- Fixed part of an outer-rotor motor: bolts to a bracket, carries both bearings and the wound core, and leads the cables out. 5,000 a year.
- Depths are from the mounting face.
- Bracket: four M4 screws on a 38 mm circle, entering 6 mm. It takes 38 W of heat.
- Front bearing 22 × 7 mm, from 1.5 mm; rear bearing 16 × 5 mm, ending at 54 mm. They hold a turning 8 mm shaft and carry 358 N and 108 N.
- Core: 18 mm bore, from 21.9 to 52 mm; a 1.5 × 20 mm pin at radius 9 mm, from 27 mm, keys it against 1.9 N m.
- Turning can: 50 mm outside, 46.4 mm bore, its end at 13 mm.
- Inside: three cable joints, 3.8 mm thick, centred at 10.8 mm and at radii of 14.7 to 18.8 mm; a board arc of radius 13 to 21 mm, from 13.5 to 14.5 mm; six 0.7 mm sensor wires, which pass over a cable between 6.75 and 8.25 mm.
- Cables leave sideways in a 13.9 × 6.9 mm sleeve, in line with one screw.
- Outdoors, grit and spray, up to 80 °C.

Heat and bearing alignment both ask for one piece, so flange and stator tube are turned together from 6061-T6 bar, then milled and black anodised.

The tube is 17.96 mm across, which leaves 0.04 mm for retaining compound in the core. Around the rear bearing its wall is about 1 mm, the thinnest place between bearings and flange. Each bearing stops on a shoulder that is relieved inside, so only the outer ring touches. The seats are M7, a grip of about 0.01 mm; at 80 °C the aluminium outgrows the steel rings by 0.015 mm at the front and 0.011 mm at the rear, so retaining compound must hold them too.

A ring pocket, 25 to 43 mm across, houses joints and board. Its roof lies 8.3 mm down, so the screw holes are blind and end at 7.5 mm; a long screw meets metal before it meets a wire. The holes are bottomed flat with an end mill: the 1 mm point of a 3.3 mm drill would break through the 0.8 mm floor. The 14 × 7 mm cable opening dips inward by 20 degrees, and a 6 mm wide bridge stays under the hole above it. Between that hole's thread and the sleeve's seat the metal is 0.8 mm thick at its thinnest.

The land stops at 12.5 mm, 0.5 mm short of the can. A 45.4 mm skirt goes on 2 mm into the can's mouth as a labyrinth against grit.

CAD program (build123d, mm):

```python
"""Base. Mounting face at z = 0, stator tube downward. Values named _Z or _TOP are heights above the motor's rear face, which lies at z = -65."""

import math
from build123d import *

BODY_D = 50
BODY_LENGTH = 65  # the motor's rear face to mounting face
EDGE = 0.2  # broken edges
LEAD_IN = 0.3  # mouths and ends that are pushed together
ROOT_R = 0.2  # turned inside corners
BASE_HEIGHT = 12.5
FACE_D = 44.5
CONE_HEIGHT = 10
MOUNT_PCD = 38  # four M4 on a 38 circle, as on the brackets for 50 mm motors
MOUNT_HOLES = 4
MOUNT_THREAD, MOUNT_DEPTH = 6.4, 7.5  # all four blind, for screws that go in 6; a longer one stops in metal
THREAD_D, THREAD_PITCH = 4, 0.7  # M4, for mounting holes
MOUNT_SINK_D = 4.3
BEARING_SUNK = 1.5  # front bearing under the face, at the foot of a 45 degree mouth
SLOT_WIDTH, SLOT_HEIGHT = 14, 7  # cable opening, in line with a mounting hole
SLOT_BELOW_FACE = 7.5  # at its mouth
SLOT_SLOPE, SLOT_SEAT, SLOT_DEPTH = 20, 1.4, 7.5  # it dips inward, under that hole's floor; to the heat-shrink's seat; in all
BRIDGE_WIDTH, BRIDGE_UP, PASSAGE_R = 6, 0.4, 1.6  # metal left round the hole, down to so far over the opening's middle
POCKET_D, BOSS_D, POCKET_BELOW_FACE = 43, 25, 8.3  # ring pocket for joints and sensor board
WIRE_WAY_D, WIRE_WAY_R, WIRE_WAY_ANGLE, WIRE_WAY_BELOW_FACE = 8, 17.3, 157, 6  # there the sensor wires pass over a lead
SKIRT_D, SKIRT_LENGTH = 45.4, 2.5  # reaches into the can: a labyrinth behind the running gap
NECK_D = 20  # its lower face seats the core
TUBE_D = 17.96  # 0.04 of play in the core for retaining compound
TUBE_BORE = 10
TUBE_END_Z = 11
UNDERCUT_WIDTH, UNDERCUT_D = 1.1, 17.5  # at the core's shoulder
SEAT_GRIP = 0.01  # both bearing seats are M7
FRONT_RELIEF_D, REAR_RELIEF_D, RELIEF_DEPTH = 19, 14, 1  # shoulders touch the outer rings only
PIN_D, PIN_LENGTH, PIN_Z = 1.5, 20, 18  # ISO 2338 pin that keys core to tube
FRONT_D, FRONT_WIDTH = 22, 7  # 608-2Z
REAR_D, REAR_WIDTH = 16, 5  # 688-2Z
CORE_BORE = 18
CORE_Z = 13
SHEET_T = 0.35
SHEETS = 86
BASE_Z = BODY_LENGTH - BASE_HEIGHT
FRONT_SEAT_D, REAR_SEAT_D = FRONT_D - SEAT_GRIP, REAR_D - SEAT_GRIP
CORE_LENGTH = SHEETS * SHEET_T
CORE_TOP = CORE_Z + CORE_LENGTH
SKIRT_Z = BASE_Z - SKIRT_LENGTH
POCKET_TOP = BODY_LENGTH - POCKET_BELOW_FACE
MOUTH_R = (FACE_D + (BODY_D - FACE_D) * SLOT_BELOW_FACE / CONE_HEIGHT) / 2


def sin(degrees):
    return math.sin(math.radians(degrees))


def cos(degrees):
    return math.cos(math.radians(degrees))


def polar(r, angle, z=0):
    return Vector(r * cos(angle), r * sin(angle), z)


def corners(sketch, *places):
    """The corners of a section that lie at these (radius, height)."""
    return [sketch.vertices().sort_by_distance((r, h, 0))[0] for r, h in places]


def across_opening(depth):
    """The plane across the cable opening so far in from its mouth, on the base: x level, y upward, z outward."""
    way = polar(cos(SLOT_SLOPE), 180, sin(SLOT_SLOPE))
    return Plane(Vector(-MOUTH_R, 0, -SLOT_BELOW_FACE) - way * depth, x_dir=(0, -1, 0), z_dir=way)


def cable_passage():
    """The opening behind the heat-shrink's seat: the leads pass under the mounting hole's floor, the sensor wires beside it."""
    with BuildSketch() as passage:
        SlotOverall(SLOT_WIDTH, SLOT_HEIGHT)
        with Locations((0, BRIDGE_UP)):
            Rectangle(BRIDGE_WIDTH, SLOT_HEIGHT, align=(Align.CENTER, Align.MIN), mode=Mode.SUBTRACT)
        fillet(passage.vertices().filter_by_position(Axis.Y, 0, BRIDGE_UP), LEAD_IN)
        offset(amount=-PASSAGE_R)  # in and out again: the cutter's round corners
        offset(amount=PASSAGE_R)
    return passage.sketch


shoulder, end, skirt = CORE_TOP - BODY_LENGTH, TUBE_END_Z - BODY_LENGTH, SKIRT_Z - BODY_LENGTH
front, rear, passage = -BEARING_SUNK - FRONT_WIDTH, end + REAR_WIDTH, cable_passage()
with BuildPart() as base:
    with BuildSketch(Plane.XZ) as section:
        Polygon((FRONT_SEAT_D / 2 + BEARING_SUNK, 0), (FACE_D / 2, 0), (BODY_D / 2, -CONE_HEIGHT), (BODY_D / 2, -BASE_HEIGHT),
                (SKIRT_D / 2, -BASE_HEIGHT), (SKIRT_D / 2, skirt), (NECK_D / 2, skirt),
                (NECK_D / 2, shoulder), (UNDERCUT_D / 2, shoulder), (UNDERCUT_D / 2, shoulder - UNDERCUT_WIDTH),
                (TUBE_D / 2, shoulder - UNDERCUT_WIDTH), (TUBE_D / 2, end), (REAR_SEAT_D / 2, end), (REAR_SEAT_D / 2, rear),
                (REAR_RELIEF_D / 2, rear), (REAR_RELIEF_D / 2, rear + RELIEF_DEPTH), (TUBE_BORE / 2, rear + RELIEF_DEPTH),
                (TUBE_BORE / 2, front - RELIEF_DEPTH), (FRONT_RELIEF_D / 2, front - RELIEF_DEPTH), (FRONT_RELIEF_D / 2, front),
                (FRONT_SEAT_D / 2, front), (FRONT_SEAT_D / 2, -BEARING_SUNK), align=None)
        chamfer(corners(section, (FACE_D / 2, 0)), EDGE)
        fillet(corners(section, (SKIRT_D / 2, -BASE_HEIGHT), (NECK_D / 2, skirt), (FRONT_SEAT_D / 2, front), (REAR_SEAT_D / 2, rear)), ROOT_R)
        chamfer(corners(section, (BODY_D / 2, -BASE_HEIGHT), (SKIRT_D / 2, skirt), (TUBE_D / 2, end), (REAR_SEAT_D / 2, end)), LEAD_IN)
    revolve(axis=Axis.Z)
    with BuildSketch(Plane.XY.offset(skirt)):  # ring pocket
        Circle(POCKET_D / 2)
        Circle(BOSS_D / 2, mode=Mode.SUBTRACT)
    extrude(amount=POCKET_TOP - SKIRT_Z, mode=Mode.SUBTRACT)
    with BuildSketch(Plane.XY.offset(-POCKET_BELOW_FACE)):  # way for the sensor wires
        with Locations(polar(WIRE_WAY_R, WIRE_WAY_ANGLE)):
            Circle(WIRE_WAY_D / 2)
    extrude(amount=POCKET_BELOW_FACE - WIRE_WAY_BELOW_FACE, mode=Mode.SUBTRACT)
    with BuildSketch(across_opening(SLOT_SEAT)):  # cable opening
        SlotOverall(SLOT_WIDTH, SLOT_HEIGHT)
    extrude(amount=SLOT_DEPTH, mode=Mode.SUBTRACT)
    with BuildSketch(across_opening(SLOT_SEAT)):
        add(passage)
    extrude(amount=SLOT_SEAT - SLOT_DEPTH, mode=Mode.SUBTRACT)
    with PolarLocations(MOUNT_PCD / 2, MOUNT_HOLES):
        CounterSinkHole(THREAD_D / 2, MOUNT_SINK_D / 2, depth=MOUNT_THREAD, counter_sink_angle=90)
        Hole((THREAD_D - THREAD_PITCH) / 2, depth=MOUNT_DEPTH)
    with BuildSketch(Plane.XZ):  # groove for the key pin
        with Locations((-CORE_BORE / 2, PIN_Z + PIN_LENGTH / 2 - BODY_LENGTH)):
            SlotCenterToCenter(PIN_LENGTH, PIN_D, rotation=90)
        split(bisect_by=Plane.YZ.offset(-CORE_BORE / 2))
    revolve(axis=Axis((-CORE_BORE / 2, 0, 0), (0, 0, 1)), mode=Mode.SUBTRACT)

result = base.part
```
